Please design the upper bearing of a crank that rocks through 60 degrees on a fixed steel stud, 20 e7, in transformer oil.

It goes into a bronze housing bored 26 H7, with a 0.5 mm chamfer at the mouth. Take the housing's top face as datum. The bore is free for 60 mm below it. The face is flat to 35 mm diameter; on one side a wall rises at 18 mm radius, with a 0.5 mm radius at its foot. A 27 mm thrust washer, shimmed at fitting, bears on this part 4.5 mm above the datum.

The side load is 600 N, reversing. A second bearing sits at the housing's far end, and the two bores must line up to give 0.04 to 0.10 mm of play. Oil must get in and the housing must drain through the bearing. It must press out for renewal. Yearly need: 120.

A rocking bearing under oil suits a plain bush, and CuSn12 runs well on steel. It is turned from bronze tube, with the seat and the collar's underside cut in one chucking so that they are square.

The seat is 26.034 to 26.048 mm, which is 0.013 to 0.048 mm tight in the housing. A 15 degree lead-in, 1.5 mm long, starts it straight. The shank is 25 mm long; over the whole bore 600 N gives little more than 1 MPa.

The collar is 4.5 mm thick to reach the washer. At 34 mm across it clears the wall by 1 mm and misses the corner radius. A shallow bevel brings its top down to the washer's 27 mm.

The bore is reamed to 20 H8 after pressing, in one pass with the other bearing. A helical groove, 2 wide and 0.8 deep, runs out at both ends to feed and drain oil, leaving over 1.8 mm of wall.

The part in CadQuery (millimetres):

```python
"""Flanged bush. The origin is the middle of the collar's underside."""

from math import ceil
import cadquery as cq

BORE_D = 26  # one H7 housing for both bushes
PIVOT_D = 20  # reamed H8 through both bushes after pressing: 0.040 to 0.094 of play
BUSH_D = BORE_D + 0.04
BUSH_L = 25
GROOVE_W, GROOVE_DEPTH, GROOVE_LEAD = 2, 0.8, 12  # oil groove, which also vents and drains the hub
LEAD_L, LEAD_R = 1.5, 0.4  # 15 degree lead-in
COLLAR_D, COLLAR_T = 34, 4.5
BEVEL_W, BEVEL_H = 3.5, 1  # shallow bevel round the collar's top
BUSH_CHAMFER = 0.5


def oil_groove(start, length):
    """The turns of a right-hand groove that runs out at both ends of a bush's bore."""
    helix = cq.Wire.makeHelix(GROOVE_LEAD, GROOVE_LEAD, PIVOT_D / 2)
    turn = (
        cq.Workplane("XZ")
        .center(PIVOT_D / 2, -GROOVE_W / 2)
        .rect(2 * GROOVE_DEPTH, GROOVE_W)
        .sweep(helix, isFrenet=True)
    )
    return [
        turn.translate((0, 0, start + n * GROOVE_LEAD)).val()
        for n in range(-1, ceil((length + GROOVE_W) / GROOVE_LEAD))
    ]


bore, seat, rim = PIVOT_D / 2, BUSH_D / 2, COLLAR_D / 2
bush = (
    cq.Workplane("XZ")
    .polyline([
        (bore + BUSH_CHAMFER, -BUSH_L), (seat - LEAD_R, -BUSH_L), (seat, LEAD_L - BUSH_L), (seat, 0),
        (rim, 0), (rim, COLLAR_T - BEVEL_H), (rim - BEVEL_W, COLLAR_T), (bore + BUSH_CHAMFER, COLLAR_T),
        (bore, COLLAR_T - BUSH_CHAMFER), (bore, BUSH_CHAMFER - BUSH_L),
    ])
    .close()
    .revolve(360, (0, 0, 0), (0, 1, 0))
)
grooved = bush.val().cut(*oil_groove(-BUSH_L, BUSH_L + COLLAR_T))

result = cq.Workplane(obj=grooved.clean())
```
